- Joins a small air gripper to the round spacer on a robot's tool flange.
- Datum: the tool axis; x along the gripper, y across it, in mm.
- Spacer: 68 across, flat end, four M4 threads at (±22, ±17).
- Gripper: 88 × 48, flat back, two M4 threads 7 deep at (±41, 0).
- Two 4 mm dowels at (±28, 0) run from the spacer into the gripper and locate it. They must pass freely.
- A collar round the spacer ends 4 mm short of the spacer's end, so nothing may stand up there.
- The gripper must lie flat on its whole back.
- Load: gripper, fingers and part, under 1 kg, in fast moves.
- Every gram counts against the payload.
- 1,500 yearly; dry air.

The gripper's threads are 41 mm out and the spacer ends at 34, so the two can't be screwed together directly. A flat plate bridges them: 6061-T6, milled, light and stiff.

Screws go in from both faces. Four M4 enter from the gripper's side into the spacer, and two enter from the spacer's side into the gripper. All heads must be sunk, the first so that the gripper lies flat, the others to stay clear of the collar. A counterbore 4.2 mm deep in an 8 mm plate leaves 3.8 mm under each head.

The plate is 96 × 48 mm. The width matches the gripper. The extra length leaves 3 mm of metal outside the counterbores at ±41; at the gripper's own 88 mm they would break out through the edge.

The dowel holes are 4.2 mm, so the dowels locate gripper to spacer directly and the plate's own tolerance drops out.

The corners are bevelled and the edge on the spacer's side has a 1 mm chamfer.

CAD program (build123d, mm):

```python
"""Gripper plate."""

import math
from collections import namedtuple
from build123d import *

LEAD_IN = 0.5
PITCH = {2.5: 0.45, 3: 0.5, 4: 0.7, 5: 0.8, 6: 1, 8: 1.25}  # ISO 261, coarse
TAP_DRILL = {2.5: 2.05, 3: 2.5, 4: 3.3, 5: 4.2, 6: 5, 8: 6.8}
CLEAR = {2.5: 2.9, 3: 3.4, 4: 4.5, 5: 5.5, 6: 6.6, 8: 9}  # ISO 273, medium
SUNK_HEAD = 2.24  # ISO 10642, in diameters
COUNTERBORE = {3: (6, 3.2), 4: (8, 4.2), 5: (10, 5.2)}  # DIN 974
DRILL_POINT = math.tan(math.radians(20))
FLANK_MILL = 16
TENSION = 1.5  # from a slot's middle to the centre of each round end


def axis_of(place):
    return Plane(place).z_dir


def pattern(place, spots):
    return [place * Pos(u, v) for u, v in spots]


def corners(u, v):
    return [(u, v), (-u, v), (-u, -v), (u, -v)]


def tangents(rounds, grow=0):
    """The straights (from, to) that join circles (u, v, r) anticlockwise; a negative r is a hollow corner."""
    straights = []
    for (u, v, r), (p, q, s) in zip(rounds, rounds[1:] + rounds[:1]):
        step = Vector(p - u, q - v)
        lean, along = (r - s) / step.length, step.normalized()
        out = along * lean + Vector(along.Y, -along.X) * math.sqrt(1 - lean * lean)
        straights.append((Vector(u, v) + out * (r + grow), Vector(p, q) + out * (s + grow)))
    return straights


def outline(rounds, grow=0):
    straights, edges = tangents(rounds, grow), []
    for (a, b), (c, _) in zip(straights, straights[1:] + straights[:1]):
        edges += [Edge.make_line(a, b), Edge.make_tangent_arc(b, b - a, c)]
    return Face(Wire(edges))


def slab(plane, rounds, start, end, grow=0):
    with BuildPart() as body:
        extrude(plane.offset(start) * outline(rounds, grow), end - start, dir=plane.z_dir)
    return body.part


def rod(place, d, start, end):
    return Solid.make_cylinder(d / 2, abs(end - start), Plane(place * Pos(0, 0, min(start, end))))


def turned(place, profile):
    """A half section (r, z) revolved about the z of place; a third figure rounds that corner."""
    plane = Plane(place)
    points = [plane.from_local_coords((r, 0, z)) for r, z, *_ in profile]
    half = Face(Wire.make_polygon(points))
    for point, corner in zip(points, profile):
        if len(corner) > 2:
            half = half.fillet_2d(corner[2], half.vertices().sort_by_distance(point)[:1])
    return Solid.revolve(half, 360, Axis(plane.origin, plane.z_dir))


FLIP = Rot(180, 0, 0)
Cut = namedtuple("Cut", "kind at size depth cored", defaults=[0])


def holes(kind, places, size, depth):
    return [Cut(kind, at, size, depth) for at in places]


def pilot_hole(cut):
    """Diameter and depth of the drill that goes first."""
    if cut.kind == "tap":
        return TAP_DRILL[cut.size], cut.depth + 3 * PITCH[cut.size]
    if cut.kind == "ream":
        return cut.size - (0.2 if cut.size <= 13 else 0.5), cut.depth + 1
    return (CLEAR[cut.size] if cut.kind == "sink" else cut.size), cut.depth


def cutter(cut):
    """What a machined feature takes away."""
    if cut.kind == "face":
        return slab(Plane(cut.at), cut.size, 0, cut.depth)
    if cut.kind == "flank":  # a wall so long in x and so high in z, cut from +y with the side of an end mill
        return slab(Plane(cut.at), [(side * cut.size / 2, FLANK_MILL / 2, FLANK_MILL / 2) for side in (-1, 1)], 0, cut.depth)
    if cut.kind == "track":  # a round-ended groove that runs so many degrees each way from x
        radius, width, sweep = cut.size
        with BuildPart() as track:
            with BuildSketch(Plane(cut.at)):
                SlotArc(Edge.make_circle(radius, start_angle=-sweep, end_angle=sweep), width)
            extrude(amount=cut.depth, dir=-axis_of(cut.at))
        return track.part
    r, floor = cut.size / 2, -cut.depth
    if cut.kind == "bore":
        return rod(cut.at, cut.size, floor, 0)
    if cut.kind == "slot":
        return slab(Plane(cut.at), [(-TENSION, 0, r), (TENSION, 0, r)], floor, 0)
    if cut.kind == "seat":
        return turned(cut.at, [(0, 0), (r + LEAD_IN, 0), (r, -LEAD_IN), (r, floor), (0, floor)])
    d, deep = pilot_hole(cut)
    mouth = {"drill": [(r, 0)],
             "tap": [(r, 0), (r, floor), (d / 2, floor)],
             "ream": [(r + 0.3, 0), (r, -0.3), (r, floor), (d / 2, floor)],
             "sink": [(SUNK_HEAD * r, 0), (d / 2, d / 2 - SUNK_HEAD * r)]}[cut.kind]
    return turned(cut.at, [(0, 0), *mouth, (d / 2, -deep), (0, -deep - DRILL_POINT * d / 2)])


def take(*solids):
    """Subtracts from the piece that is being built."""
    for solid in solids:
        add(solid, mode=Mode.SUBTRACT)


def machine(cuts):
    """Faces and bores one by one, then each kind of hole as a pattern."""
    small = ("drill", "sink", "tap", "ream")
    take(*[cutter(cut) for cut in cuts if cut.kind not in small])
    take(*filter(None, [[cutter(cut) for cut in cuts if cut.kind == kind] for kind in small]))


SPACER_SCREWS, GRIPPER_DOWELS = corners(22, 17), [(-28, 0), (28, 0)]  # the dowels run through the plate into the gripper
GRIPPER_PLATE, GRIPPER_SCREWS = (96, 48, 8), [(-41, 0), (41, 0)]
GRIPPER_PLATE_BEVEL, GRIPPER_PLATE_EDGE = 2, 1
GRIPPER_PLATE_RIM = [(x - math.copysign(du, x), y - math.copysign(dv, y), 1.5) for x, y in corners(GRIPPER_PLATE[0] / 2 - 1.5, GRIPPER_PLATE[1] / 2 - 1.5)
                     for du, dv in [(0, GRIPPER_PLATE_BEVEL), (GRIPPER_PLATE_BEVEL, 0)][::1 if x * y > 0 else -1]]
GRIPPER_PLATE_CUTS = [cut for places in (pattern(Pos(0, 0, GRIPPER_PLATE[2]), SPACER_SCREWS), pattern(FLIP, GRIPPER_SCREWS))
                      for cut in holes("drill", places, CLEAR[4], GRIPPER_PLATE[2] + 0.5) + holes("bore", places, *COUNTERBORE[4])]
GRIPPER_PLATE_CUTS += holes("drill", pattern(Pos(0, 0, GRIPPER_PLATE[2]), GRIPPER_DOWELS), 4.2, GRIPPER_PLATE[2] + 0.5)  # the dowels only pass through

with BuildPart() as plate:
    extrude(outline(GRIPPER_PLATE_RIM), GRIPPER_PLATE[2])
    chamfer(plate.faces().sort_by(Axis.Z)[0].edges(), GRIPPER_PLATE_EDGE)
    machine(GRIPPER_PLATE_CUTS)

result = plate.part
```
